- Houses a 132 kW motor's connections; IP54, earthed. 300 a year.
- Zero is the middle of its underside, y to the rear.
- Stands on M8 pillars at (±90, ±95); an M6 screw at (0, 241).
- Leads come up through a seal round an opening 64 wide, y 63 to 217, which must be roofed; they enter the box before y 115. Two 6 mm cables in 12 mm grommets at (±47, 93).
- Front wall, 41 up: M50 gland at x 55 with a locknut, M20 gland at -8, connector at -66 (30 mm hole, four M4 on a 39 square).
- Inside: terminal board on two M6 at (±80, 27), 20 up; terminal strip on two M3, 16 apart about (-45, -48), 20 up; M8 x 25 earth screw at (80, -55), 16 mm engaged under 9 mm of washers and lug.
- Flat lid, four M6 at (±103, ±113.5), on a gasket 2.8 thick when squeezed.
- At most 110 high with its lid.

A die-casting tool would not pay at 300 a year. I mill the box from 6061 plate, accepting that most of the block becomes chips, and get square walls without draft.

It is 222 x 242 and 77 high, with 5 mm walls and a 6 mm floor. The glands and connector fit side by side on the front wall. The M50 hole is plain for its locknut; the M20 one is threaded.

For the leads the floor is opened only from y 63 to 115. Behind the box a 6 mm tail, 94 wide, roofs the rest of the lead opening, so the box itself need not be longer.

Posts left standing in the floor carry board and strip at 20 mm. The earth post is 28 high, deep enough for 22 mm of thread. Corner bosses take the lid's screws, each topped by a 2.8 mm stop that sets the gasket's squeeze. Toothed washers under the screw heads earth the lid.

CAD program (CadQuery, mm):

```python
"""Terminal box."""

import math
import cadquery as cq

CLEARANCE = {3: 3.4, 4: 4.5, 5: 5.5, 6: 6.6, 8: 9, 10: 11, 12: 13.5}  # ISO 273, medium
PITCH = {2.5: 0.45, 3: 0.5, 4: 0.7, 5: 0.8, 6: 1, 8: 1.25, 10: 1.5, 12: 1.75, 20: 2.5}
LEAD_WINDOW_W, LEAD_WINDOW, LEAD_WINDOW_R = 64, (386, 540), 9
JACKET = 354
HEIGHT = JACKET / 2
SCREW_RIB_AT = 90
BOX_W, BOX_L, BOX_H, BOX_FRONT, BOX_R = 222, 242, 77, 202, 4
BOX_AT = BOX_FRONT + BOX_L / 2
BOX_WALL, BOX_FLOOR, BOX_INNER_R = 5, 6, 9
TAIL_SPACER = (8.4, 24, 2)
BOX_LEVEL = HEIGHT + TAIL_SPACER[2]
LID_SCREWS = (206, 227)
LID_THREAD_L = 13
LID_BOSS_D, LID_STOP = 20, (10, 2.8)  # the lid seats on four bare stops, outside its gasket
PORT_LEVEL, CONNECTOR_X, FAN_GLAND_X, POWER_GLAND_X = 220, -66, -8, 55
CONNECTOR_SCREWS = 39
CONNECTOR_HOLE = 30
POWER_GLAND = dict(d=50, spanner=60, height=46, hexagon=11, cable=42, thread=15)
FAN_GLAND = dict(d=20, spanner=25, height=27, hexagon=6.5, cable=13, thread=8)
TAIL_W, TAIL_END, TAIL_SCREW_AT, TAIL_R = 94, 576, 564, 10
BOX_SCREWS = (2 * SCREW_RIB_AT, 190)
FLOOR_WINDOW_END = 438  # its edge stays clear of the phase leads
GROMMET_AT = (47, 416)
GROMMET_HOLE = 12
POST_D, POST_H = 16, 20
EARTH_POST_H = 28  # the earth screw keeps two diameters of thread with the supply's lug under it
BOARD_AT = 350
BOARD_SCREWS = 160
EARTH_AT, STRIP_AT, STRIP_POLES, STRIP_PITCH = (80, 268), (-45, 275), 4, 8


def corners_of(width, length):
    return [(i * width / 2, j * length / 2) for i, j in ((1, 1), (-1, 1), (-1, -1), (1, -1))]


def lean(height, angle):
    return height * math.tan(math.radians(angle))


def drill_depth(d, length):
    """Full-size depth of the core hole under a blind thread."""
    return length + 2.5 * PITCH[d]


def tapped(d, length):
    """A blind tapped hole from z = 0 down, with its core hole and the carbide drill's point."""
    core, deep = round(d - PITCH[d], 1) / 2, drill_depth(d, length)
    points = [(0, 0), (d / 2, 0), (d / 2, -length), (core, -length), (core, -deep), (0, -deep - lean(core, 20))]
    return cq.Workplane("XZ").polyline(points).close().revolve(360, (0, 0), (0, 1))


def rounded_plate(width, length, height, radius, y=0):
    """A plate from z = 0 up with rounded corners, centred at y."""
    return cq.Workplane("XY").center(0, y).rect(width, length).extrude(height).edges("|Z").fillet(radius)


def window(start, end, height):
    """The lead opening between two places along y."""
    return rounded_plate(LEAD_WINDOW_W, end - start, height, LEAD_WINDOW_R, (start + end) / 2)


def in_box(x, station):
    return x, station - BOX_AT


LID_HOLES, STRIP_SCREWS = corners_of(*LID_SCREWS), (STRIP_POLES - 2) * STRIP_PITCH
BOARD_POSTS = [in_box(s * BOARD_SCREWS / 2, BOARD_AT) for s in (1, -1)]
STRIP_POSTS = [in_box(STRIP_AT[0] + s * STRIP_SCREWS / 2, STRIP_AT[1]) for s in (1, -1)]
EARTH_POST = in_box(*EARTH_AT)
POST_THREADS = [(6, 14, POST_H, BOARD_POSTS), (8, 22, EARTH_POST_H, [EARTH_POST]), (3, 8, POST_H, STRIP_POSTS)]  # size, length, top, places
GROMMETS = [in_box(s * GROMMET_AT[0], GROMMET_AT[1]) for s in (1, -1)]
BOX_HOLES, TAIL_HOLE = corners_of(*BOX_SCREWS), in_box(0, TAIL_SCREW_AT)
CONNECTOR_HOLES = corners_of(CONNECTOR_SCREWS, CONNECTOR_SCREWS)
PORT_H = PORT_LEVEL - BOX_LEVEL


def box_mouth():
    """The opening in the box's rim, with a boss in each corner."""
    width, length = BOX_W - 2 * BOX_WALL, BOX_L - 2 * BOX_WALL
    boss = cq.Workplane("XY").pushPoints(LID_HOLES[:1]).circle(LID_BOSS_D / 2).extrude(BOX_H)
    quarter = (
        cq.Workplane("XY")
        .rect(width / 2, length / 2, centered=False)
        .extrude(BOX_H)
        .cut(boss)
        .edges("|Z")
        .filter(lambda e: e.Center().x > width / 4 and e.Center().y > length / 4)
        .fillet(BOX_INNER_R)
    )
    return quarter.mirror("YZ", union=True).mirror("XZ", union=True)


def box_footprint():
    """The box, and the tail that roofs the lead channel behind it."""
    tail = rounded_plate(TAIL_W, BOX_L, BOX_FLOOR, TAIL_R, in_box(0, TAIL_END)[1] - BOX_L / 2)
    return (
        rounded_plate(BOX_W, BOX_L, BOX_FLOOR, BOX_R)
        .union(tail)
        .edges("|Z")
        .filter(lambda e: abs(abs(e.Center().x) - TAIL_W / 2) + abs(e.Center().y - BOX_L / 2) < 0.01)
        .fillet(BOX_INNER_R)
    )


def box_wall(x):
    """On the box's front wall, z outward."""
    return cq.Workplane("XZ", origin=(x, -BOX_L / 2, PORT_H))


box = box_footprint().union(rounded_plate(BOX_W, BOX_L, BOX_H, BOX_R))
box = box.cut(box_mouth().translate((0, 0, BOX_FLOOR)))

# posts and the terminal strip's pad
box = (
    box.union(cq.Workplane("XY").pushPoints(BOARD_POSTS).circle(POST_D / 2).extrude(POST_H))
    .union(cq.Workplane("XY").pushPoints([in_box(*STRIP_AT)]).slot2D(STRIP_SCREWS + POST_D, POST_D).extrude(POST_H))
    .union(cq.Workplane("XY").pushPoints([EARTH_POST]).circle(POST_D / 2).extrude(EARTH_POST_H))
)

for x, d in ((POWER_GLAND_X, POWER_GLAND["d"] + 0.2), (FAN_GLAND_X, FAN_GLAND["d"]), (CONNECTOR_X, CONNECTOR_HOLE)):
    box = box.cut(box_wall(x).circle(d / 2).extrude(-12))
box = box.cut(box_wall(CONNECTOR_X).pushPoints(CONNECTOR_HOLES).circle(2).extrude(-12))

box = box.cut(window(LEAD_WINDOW[0] - BOX_AT, FLOOR_WINDOW_END - BOX_AT, BOX_FLOOR))
for d, places in ((CLEARANCE[8], BOX_HOLES), (CLEARANCE[6], [TAIL_HOLE]), (GROMMET_HOLE, GROMMETS)):
    box = box.cut(cq.Workplane("XY").pushPoints(places).circle(d / 2).extrude(BOX_FLOOR))

box = box.union(
    cq.Workplane("XY", origin=(0, 0, BOX_H)).pushPoints(LID_HOLES).circle(LID_STOP[0] / 2).extrude(LID_STOP[1])
)
for d, length, top, places in [(6, LID_THREAD_L, BOX_H + LID_STOP[1], LID_HOLES)] + POST_THREADS:
    for x, y in places:
        box = box.cut(tapped(d, length).translate((x, y, top)))

result = box
```
